The driven end of a flail rotor needs a shaft end, 60 a year. It turns at 3,000 rpm with up to 43 Nm.

Measure z outward from the shoulder inside the rotor tube. From there to its end at z = 56 the tube is bored to 104 mm, and the shaft end must become one with it.
- A fixed bearing housing reaches in to z = 25.
- Seal for a 45 mm shaft: z = 25 to 33.
- Bearing 35 x 72 x 28: z = 42 to 70.
- Loose spacer, bore 30.1: z = 70 to 98.
- Belt pulley, bore 30, with a key 8 x 7 x 28: z = 98 to 133. An M12 bolt and a washer hold it and clamp the whole row.

The belt pulls sideways with about 1.2 kN at the pulley's middle. Both journals of the rotor must run true to each other once it is finished. Grass and dust press on the seal.

I turn it in one piece from S355, which welds well to the tube. A disc of 103.9 x 20 mm seats against the shoulder and is welded in. It leaves 5 mm to the housing.

The diameters then step down outward so that each neighbour goes on from the end: 45 mm for the seal up to the bearing's shoulder at z = 42, 36 mm for the journal, which is finished to 35.015 mm for a press fit in the bearing, and 29.98 mm for the pulley. Beside the bearing the belt bends the 30 mm shaft with 1.2 kN x 46 mm = 55 Nm, or 21 MPa.

The seal's lip runs at 7 m/s, and in dust it would groove the soft S355. So a thin hardened wear sleeve for 45 mm shafts is pressed over z = 25 to 33, after the journals are finished and before the housing goes on.

The journal stops 1 mm short of the bearing's outer face, and the shaft ends at z = 132, 1 mm inside the pulley. The end bolt therefore clamps the parts and not the shaft.

The keyway is milled 4 mm deep. The M12 thread is 24 mm deep. A centre would bear on its uneven edge, so a 60° cone, 16 mm wide, opens its mouth. The cone is 3.5 mm deep and leaves 20.5 mm of thread for the end bolt.

Welding distorts, so the journal is finished afterward. An ordinary grinding wheel can't do it, as the tube covers the journal's first 14 mm. At 35.015 mm from the start it would also have nothing left to true up, so it goes into the weld at 36 mm. I ask the designer of the rotor's other shaft end for the same 1 mm on its journal and the same cone. Once both shaft ends are welded in and all other welding on the rotor is done, such as the flails' lugs, both journals are turned to 35.015 mm between centres, with a slim tool that reaches into the tube.

CAD program (CadQuery, mm):

```python
"""Drive stub."""

import math
import cadquery as cq

PITCH = {3: 0.5, 4: 0.7, 5: 0.8, 6: 1, 8: 1.25, 10: 1.5, 12: 1.75, 16: 2, 27: 2, 42: 2}
LEAD = 0.5  # lead-in chamfer of turned pieces
BEARING_PRESS = 0.015  # the journal's interference in the bearing's inner ring (m5)
AXLE_THREAD = 24
CENTRE_D = 16  # mouth of the 60° cone that takes the lathe's centre
HEAD_Y = 422
DISC_Y = 348
DISC_T = 20
DISC_SEAT = 104
SEAT_PLAY = 0.1  # of the disc in the bored tube
JOURNAL_D = 35
ROTOR_BEARING_W = 28
SEAL_LAND_D = 45  # a thin hardened wear sleeve is pressed over it
PILOT = 4
PULLEY_W = 35
PULLEY_Y = 446
PULLEY_BORE = 30
KEY = (8, 7, 28)
KEY_DEPTH = 4


def turned(*points):
    """The half section of a turned piece through corners (diameter, z) or (diameter, z, chamfer), in the plane XZ."""
    spots, corners = [cq.Vector(p[0] / 2, p[1]) for p in points], []
    for k, p in enumerate(spots):
        edge = points[k][2] if len(points[k]) > 2 else 0
        corners += [p + (q - p).normalized() * edge for q in (spots[k - 1], spots[(k + 1) % len(spots)])] if edge else [p]
    return cq.Workplane("XZ").polyline(corners).close()


def tapped_end(size, z, depth):
    """Corners of a blind tapped hole in the end at z, from the drill's point outward to the cone for a centre."""
    core, drilled = size - PITCH[size], depth + 3 * PITCH[size]
    return [(0, z - drilled - core / 2 * math.tan(math.radians(20))), (core, z - drilled), (core, z - depth), (size, z - depth), (size, z - (CENTRE_D - size) / 2 / math.tan(math.radians(30))), (CENTRE_D, z)]


SHOULDER = HEAD_Y - PILOT - ROTOR_BEARING_W - DISC_Y  # along a stub, from the inner face of its disc
JOURNAL_L = ROTOR_BEARING_W - 1
JOURNAL_FIT = JOURNAL_D + BEARING_PRESS
DRIVE_END = PULLEY_Y + PULLEY_W - 1 - DISC_Y
KEY_Z = PULLEY_Y + PULLEY_W / 2 - 1 - DISC_Y


def stub_root(shoulder, stock):
    disc = DISC_SEAT - SEAT_PLAY
    return [(0, 0), (disc, 0, LEAD), (disc, DISC_T, 1), (SEAL_LAND_D, DISC_T, 2), (SEAL_LAND_D, shoulder, 1), (JOURNAL_FIT + 2 * stock, shoulder), (JOURNAL_FIT + 2 * stock, shoulder + JOURNAL_L, LEAD + stock)]


stock = 0.5  # on the journal's radius, turned off once all welding on the rotor is done

stub = turned(
    *stub_root(SHOULDER, stock),
    (PULLEY_BORE - 0.02, SHOULDER + JOURNAL_L),
    (PULLEY_BORE - 0.02, DRIVE_END, LEAD),
    *reversed(tapped_end(12, DRIVE_END, AXLE_THREAD)),
).revolve(360, (0, 0, 0), (0, 1, 0))

keyway = (
    cq.Workplane("YZ", origin=(PULLEY_BORE / 2 - KEY_DEPTH, 0, KEY_Z))
    .slot2D(KEY[2], KEY[0], 90)
    .extrude(KEY[1])
)

result = stub.cut(keyway)
```
